- Carries a protective ring in front of the mist nozzles at a fan's outlet.
- Datum: the front face of the stainless nozzle plate, 10 mm thick, and the fan's axis.
- The guard ring is 5 mm stainless plate. Its rear face is 51 mm ahead of the datum.
- The ring has four 6.6 mm holes on a radius of 360 mm, a quarter turn apart, for M6 screws from the front.
- Nozzles stand in two rows, at radii of 335 and 385 mm; each is 25 mm across its corners and 44 mm high.
- Load: when the outlet hits a door frame, 500 N sideways at the ring, for each post.
- Always wet, with soot; the nozzle plate can't be painted.
- 80 a year.

Between the nozzle rows there are just under 25 mm, so a slim round post is the natural shape. The knock bends it most at the nozzle plate: 500 N × 51 mm = 25.5 N m. A 14 mm bar has a section modulus of 269 mm³ and sees 95 MPa, less than half the proof stress of 304. It also leaves 4 mm of wall round an M6 thread.

The bar is stainless because it is welded to the stainless plate and stays bare; it is passivated after welding.

Stock bar is sawn to 51 mm, the whole distance to the ring, so both ends are plain and nothing is turned. That keeps the ring 7 mm ahead of the nozzles' tips. One end is tapped 17 mm deep: a 16 mm screw through the 5 mm ring goes 11 mm in and can't touch the bottom.

The model, in FreeCAD:

```python
"""Mouth post. z runs forward from the nozzle plate's front face, along the post's own axis, which lies 360 mm from the fan's."""

import FreeCAD as App
import Part
from FreeCAD import Vector

RING_FACE = -56
MOUTH_POST_D = 14


def drill(body, places, d, depth, start=-0.5):
    """A hole down the z axis of each place, from start to depth below it."""
    return body.cut([Part.makeCylinder(d / 2, depth - start, p - Vector(0, 0, depth)) for p in places])


MOUTH_POST_LONG = -5 - RING_FACE
holes = [([Vector(0, 0, MOUTH_POST_LONG)], 6, 17)]

plate = Part.makeCylinder(MOUTH_POST_D / 2, MOUTH_POST_LONG)
for row in holes:
    plate = drill(plate, *row)

result = plate
Part.show(result)
```
